A conveyor's drive drum is a steel tube on a steel shaft. Two of your parts connect them, one near each end.

The shaft is 40 mm in diameter there. The tube is 94 mm inside and 520 mm long, and each part sits just inside its end, with 11 mm of depth to use. Shaft and tube are both weldable S355. The drum turns at only 62 rpm, so small errors of position do not matter.

At peak the motor puts 160 N m into the drum from one end of the shaft, and the belt pulls each part sideways with about 3 kN, turning with every revolution. The shaft's bearings sit 70 mm outside the two parts. The chain that drives the shaft runs 50 mm beyond one bearing and pulls it sideways with about 4 kN. The joint must never work loose. 200 a year.

A joint that must never work loose, between two weldable parts, should be welded. The part is then a ring in the same S355, plain but for its bevelled edges.

The bore is 55.2 mm, for a shaft of 55 mm instead of 40, and the outside 93.6 mm. That leaves 0.1 mm a side on the shaft and 0.2 mm at the tube: loose enough to slide together, close enough to centre the tube for welding. A laser's cut through 20 mm is not square enough for these gaps, so bore and outside are turned.

Bending sets the shaft's size and the disc's thickness of 20 mm. The 3 kN at each bearing, 70 mm away, bends the shaft with 210 N m. At the driven end the chain adds about 185 N m, only partly in the same direction, which makes about 350 N m together. In a 40 mm shaft that is about 56 MPa. A 6 mm disc on it passes about 200 N m to the stiffer tube, and bends to about 200 MPa at the shaft. Both reverse each turn, where a weld lasts at only about 25 MPa.

So the shaft's designer is asked for 55 mm between the bearings' seats, which brings the shaft down to about 21 MPa. The tube is still 3.3 times as stiff, so the disc passes at most about 270 N m to it, and bends to about 16 MPa. With 5 mm for the weld outside it, the disc takes 25 mm of depth, not 11. The drum's designer is asked to let it reach 14 mm further into the tube, which is empty there.

The disc is welded to the shaft on both sides, with a 6 mm throat, before the tube goes over it. The tube can then be welded only from outside. The 4 mm bevel lets that weld reach behind the disc's face, with a 4 mm throat, as thick as the tube's wall. The 270 N m puts about 10 MPa on the shaft's welds and on the tube's. All edges have the same bevel, so the disc fits either way round.

The torque asks little. The tube twists less than the shaft, so the disc at the driven end passes most of the 160 N m. Even all of it is only 5.8 kN at 27.5 mm radius, and two 6 mm welds round the 173 mm circumference see about 3 MPa. The sideways 3 kN over 55 x 20 mm adds about 3 MPa.

The part in CadQuery (millimetres):

```python
"""Drum disc."""

import cadquery as cq

DISC_THICK = 20  # for bending, which reverses each turn
SHELL_D = 102
DRUM_WALL = 4

DRUM_BODY = 55  # the shaft between its bearings' seats
bore = DRUM_BODY + 0.2
outside = SHELL_D - 2 * DRUM_WALL - 0.4
width = DISC_THICK
chamfer_size = 4  # bevels for the welds, on all edges, so that it fits either way round

result = (
    cq.Workplane("XY")
    .circle(outside / 2)
    .circle(bore / 2)
    .extrude(width)
    .edges("%CIRCLE")
    .chamfer(chamfer_size)
)
```
